- Closes the window in the nose of a small camera drone and keeps dust off the boards behind it.
- Datum: centre line x = 0, y aft, z = 0 at the window's sill.
- The nose wall is 1.2 mm thick. At z = 1 its outside follows corners (0, -94.8), (±23.8, -90.2) and (±33.7, -78), rounded 76, 14 and 14 mm. The front leans forward 3.6 mm over the next 13 mm of height.
- The window's ends run from (±24, -76.5) toward (±45, -84.5).
- A separate top shell closes the window from above, about 6 mm over the sill at the front. Its brow overhangs: at the centre line the inner face of its 1.4 mm wall stands about 0.6 mm ahead of the nose wall's outside.
- No load but handling. Outdoor use, dry.
- 50,000 a year. The surrounding nose is painted; this piece should look dark without paint.

The window needs a dark skin that follows a doubly curved nose. I mould it in dark polycarbonate, so it needs no painting.

But for a lip on its top edge, it sits behind the nose wall, not in the window. Its outside lies 0.08 mm inside the wall's inner face, which leaves room for glue. The skin is 1.32 mm thick measured level, which leaves 1.1 to 1.25 mm square to the leaning front.

It reaches 2.5 mm below the sill and about 3 mm past the window's ends. That overlap is the glued land, and it hides any small error in the outline. No clips are needed for a piece that carries no load.

The top edge follows the top shell's seam, 0.2 mm lower, so the shell closes without touching it. The gate is on top of that edge, just behind the brow's inner face, where the brow hides its scar and the scar clears the shell.

A plain top edge would not keep the dust out. At the centre line it would leave a slot about 1.9 mm wide to the brow's inner face, which leads up into the shell. So between the window's ends the edge turns forward in a lip 1 mm thick, which reaches 1 mm under the shell's edge: 2.9 mm at the centre line, about 1.9 mm at the ends. The lip's top stays 0.2 mm under the seam. What remains open is that joint, 0.2 mm high and 1 mm deep, and 0.2 mm at each end of the lip.

The mould opens upward and the lip is a rim on the skin, so it needs no slide. The visor is lowered straight down into the nose, and the lip drops into the window from above.

The part in FreeCAD (millimetres):

```python
"""Nose visor. Here z = 0 lies 56 mm below the window's sill."""

import math
import FreeCAD as App
import Part
from FreeCAD import Vector

WALL = 1.2
DRAFT = 1.0
CHIN = 48  # underside of nose and shoulders
BROW = 70  # height at which the upper outlines hold
SEAM_ARC = [(-98, 61.8), (10, 68.6), (90, 65.2)]  # (y, z) of the seam between hull and top shell
NOSE_PLANS = [(CHIN, [(0, -88.5, 70), (20.5, -84.5, 14), (32, -73, 14), (40.2, -28.7, 7), (22.9, 4.6), (20, 7)]),
              (57, [(0, -94.8, 76), (23.8, -90.2, 14), (33.7, -78, 14), (40.55, -28.45, 7), (23.1, 4.75), (20, 7.2)]),
              (BROW, [(0, -98.4, 80), (25.7, -93.4, 14), (34.7, -80.8, 14), (40.95, -28.1, 7), (23.35, 4.95), (20, 7.5)])]
VISOR_SILL, VISOR_Y = 56, -79.5
TOP_PLAN = [(0, -98.9, 80), (26, -93.8, 14), (35, -81, 14), (41.3, -28)]  # front of the top shell's outline


def both(half):
    """A whole outline from its port half."""
    return [*half, *[(-c[0], *c[1:]) for c in reversed(half) if c[0]]]


def slope(height, degrees):
    return abs(height) * math.tan(math.radians(degrees))


def outline(corners, inset=0.0, z=0.0):
    """The closed wire through corners at height z, moved inward by inset."""
    points = [Vector(c[0], c[1], z) for c in corners]
    hand = math.copysign(1, sum(a.cross(b).z for a, b in zip(points, points[1:] + points[:1])))
    bends = []
    for k, point in enumerate(points):
        come = (point - points[k - 1]).normalize()
        go = (points[(k + 1) % len(points)] - point).normalize()
        point = point + Vector(-come.y - go.y, come.x + go.x, 0) * (hand * inset / (1 + come.dot(go)))
        if len(corners[k]) > 2 and corners[k][2]:
            radius = max(corners[k][2] - inset * math.copysign(1, hand * come.cross(go).z), 0.25)
            half = come.getAngle(go) / 2
            reach = radius * math.tan(half)
            middle = point + (go - come).normalize() * (radius / math.cos(half) - radius)
            bends.append((point - come * reach, middle, point + go * reach))
        else:
            bends.append((point,))
    edges = []
    for bend, following in zip(bends, bends[1:] + bends[:1]):
        if len(bend) > 1:
            edges.append(Part.Arc(*bend).toShape())
        edges.append(Part.LineSegment(bend[-1], following[0]).toShape())
    return Part.Wire(edges)


def prism(corners, z0, z1, draft=DRAFT, inset=0.0):
    """The outline holds at z0 and narrows by draft toward z1."""
    return Part.makeLoft([outline(corners, inset, z0), outline(corners, inset + slope(z1 - z0, draft), z1)], True, True)


def over_seam(drop=0.0, reach=70):
    """All that lies above the seam between hull and top shell."""
    seam = Part.Circle(*[Vector(0, y, z - drop) for y, z in SEAM_ARC])
    start = Vector(2 * reach, seam.Center.y, seam.Center.z)
    below = Part.makeCylinder(seam.Radius, 4 * reach, start, Vector(-1, 0, 0))
    return Part.makeBox(2 * reach, 245, 90, Vector(-reach, -125, 40)).cut(below)


def nose_body(inset=0.0):
    return Part.makeLoft([outline(both(half), inset, z) for z, half in NOSE_PLANS], True, False)


visor = nose_body(WALL + 0.08)
# a lip between the window's ends, 1 mm thick, reaches 1 mm under the top shell's edge
window = prism(both([(45, -115), (45, VISOR_Y - 5), (24, VISOR_Y + 3)]), VISOR_SILL, 80, -DRAFT, 0.2)
lip = prism(both(TOP_PLAN), 60, 68, -DRAFT, 0.37).common(window).common(over_seam(1.2))
visor = visor.fuse(lip)
visor = visor.cut(nose_body(2 * WALL + 0.2))
visor = visor.common(prism(both([(45, -115), (45, VISOR_Y - 2), (20, VISOR_Y + 8)]), VISOR_SILL - 2.5, 80, -DRAFT))
visor = visor.cut(over_seam(0.2))

result = visor.removeSplitter()
Part.show(result)
```
